The dust bin of a robot vacuum cleaner has one door over two openings: the filter's clean side, and the hatch that dirt is tipped from. A seal is needed between door and bin.

- Flat seat on the bin: 88.5 × 128.8 mm, outer corners of 5 mm radius.
- Openings, both 120.8 mm wide with corners of 2 mm radius: 44 mm long for the filter, 32.5 mm for the hatch, 4 mm from each other and from the seat's edges.
- The door has beads 1.2 mm wide along the middle of these 4 mm strips. Shut, they stop 1.4 mm above the seat.
- Dirty air must not leak past to the clean side.
- The door is hinged 4 mm outside the seat's edge at the filter's end. Two thumb latches hold it at the hatch's end, so it must close lightly.
- Opened about once a day, dusty, sometimes rinsed.
- 300,000 a year.

Soft foam seals at a light push and takes up the warp of two large mouldings. It must have closed cells: open ones would let air through at so small a squeeze, and soak up water when the bin is rinsed. I choose sheet 2 mm thick: the beads press it to 1.4 mm, a squeeze of 30 per cent.

The beads are about 540 mm long in all and 1.2 mm wide. I take the softest grade of closed-cell sponge rubber, which needs up to 15 kPa at 25 per cent and so some 18 kPa at 30; the gasket then pushes back with up to about 12 N. The hinge takes nearly half of it: about its axis the push comes to some 580 Nmm, so at the latches, 94 mm away, this gasket asks for up to about 6.2 N. That and the squeeze over the door's whole width are still to be tested.

The gasket is one frame with a bar across, not two rings. The bar parts the clean side from the dirty one, and a single piece has no joints to leak and can be laid in one go. All strips are 4 mm wide, the full width of the seat, which gives the adhesive as much area as there is. The shape is flat and of one thickness, so a steel-rule die cuts it from sheet.

The model, in build123d:

```python
"""Lid gasket. On the bin's seat, all round under the door and between its clean and its dirty side.

z = 0 is the seat; x = 0 lies 4.5 mm beyond the seat's edge at the hatch's end, and y = 0 in its middle.
"""

import math
from build123d import *

LID_SEAL_T = 2
BIN_X, BIN_HALF = -4.5, 64.6
FILTER = (-85, -48, -53, 53)
HINGE_X = -97
SEAT_W = 4


def rect(x0, x1, y0, y1, radius=0):
    (x0, x1), (y0, y1) = sorted((x0, x1)), sorted((y0, y1))
    return [(x0, y0, radius), (x1, y0, radius), (x1, y1, radius), (x0, y1, radius)]


def outline(corners, z=0, grow=0):
    """A closed wire through corners (x, y) or (x, y, radius), moved outward by grow."""
    spots = [Vector(c[0], c[1], z) for c in corners]
    hand = math.copysign(1, sum(a.cross(b).Z for a, b in zip(spots, spots[1:] + spots[:1])))
    runs = []
    for k, spot in enumerate(spots):
        a, b = (spot - spots[k - 1]).normalized(), (spots[(k + 1) % len(spots)] - spot).normalized()
        spot += (a + b).cross(Vector(0, 0, hand)) * (grow / (1 + a.dot(b)))
        radius = corners[k][2] if len(corners[k]) > 2 else 0
        if radius:
            radius = max(radius + grow * math.copysign(1, hand * a.cross(b).Z), 0.2)
            half = math.radians(a.get_angle(b)) / 2
            leg = radius * math.tan(half)
            runs.append([spot - a * leg, spot + (b - a).normalized() * radius * (1 / math.cos(half) - 1), spot + b * leg])
        else:
            runs.append([spot])
    edges = []
    for run, after in zip(runs, runs[1:] + runs[:1]):
        if len(run) == 3:
            edges.append(Edge.make_three_point_arc(*run))
        edges.append(Edge.make_line(run[-1], after[0]))
    return Wire(edges)


CUT = Mode.SUBTRACT
CROSS_WALL_X = FILTER[1] + 5
SEAT = (HINGE_X + 4, BIN_X, 0.2 - BIN_HALF, BIN_HALF - 0.2)  # what the dust door closes
FILTER_PORT = (SEAT[0] + SEAT_W, CROSS_WALL_X - SEAT_W / 2, SEAT[2] + SEAT_W, SEAT[3] - SEAT_W)
HATCH = (CROSS_WALL_X + SEAT_W / 2, SEAT[1] - SEAT_W, *FILTER_PORT[2:])  # the bin is emptied through it

with BuildPart() as gasket:
    with BuildSketch():
        add(Face(outline(rect(*SEAT, 5))))
        add([Face(outline(rect(*port, 2))) for port in (FILTER_PORT, HATCH)], mode=CUT)
    extrude(amount=LID_SEAL_T)

result = gasket.part
```
